Between the push button and the tact switch of a small alarm transmitter goes a link.

- Above it: a flat round seat in the ABS button, 4.6 mm across and 0.4 mm deep, opening into a 6.8 mm bore.
- Below it: the switch's plunger, 3.5 mm across, 2.2 mm from the seat's floor at rest. It travels 0.25 mm and clicks at 2.6 N.
- At rest there must be a gap of 0.1 to 0.3 mm, so that tolerances never hold the switch on.
- The button moves 1.1 mm to its stop. The click should come by 0.8 mm, and the switch should see no more than 20 N at the stop.
- It has to stay on the button when the case is open, face down or not.
- Indoor use for years; 50,000 pieces a year.

With 2.2 mm between seat and plunger, a 2 mm disc leaves the 0.2 mm gap. The rest is a matter of softness. At the stop the disc has to give 1.1 - 0.2 - 0.25 = 0.65 mm, a third of its thickness, which calls for rubber and not foam or plastic. I choose EPDM of 40 Shore A, which ages well. I estimate that it yields about 0.2 mm at 2.6 N, so the click comes near 0.6 mm, and that the switch sees 10 to 15 N at the stop. Both are to be measured.

A diameter of 4 mm covers the plunger and leaves 0.3 mm all round in the seat; the wider bore takes the bulge. A plain disc can be cut from self-adhesive sheet on a steel-rule die, so it needs no mould and no glue pot, and it stays on the button.

The 2 mm must include the adhesive. Common 2 mm rubber sheet varies by about 0.2 mm and the adhesive adds about 0.1 mm, which together could close the gap. So the sheet is to be ordered by its total thickness without the liner, 1.9 to 2.1 mm, and measured before it is cut. That alone takes up the gap's whole allowance, and the seat and the switch vary too: the gap is still to be measured on the first buttons and switches, and the sheet's thickness corrected to suit.

CAD program (CadQuery, mm):

```python
"""Pad."""

import cadquery as cq

PAD_D = 4
PAD_T = 2

result = cq.Workplane("XY").circle(PAD_D / 2).extrude(PAD_T)
```
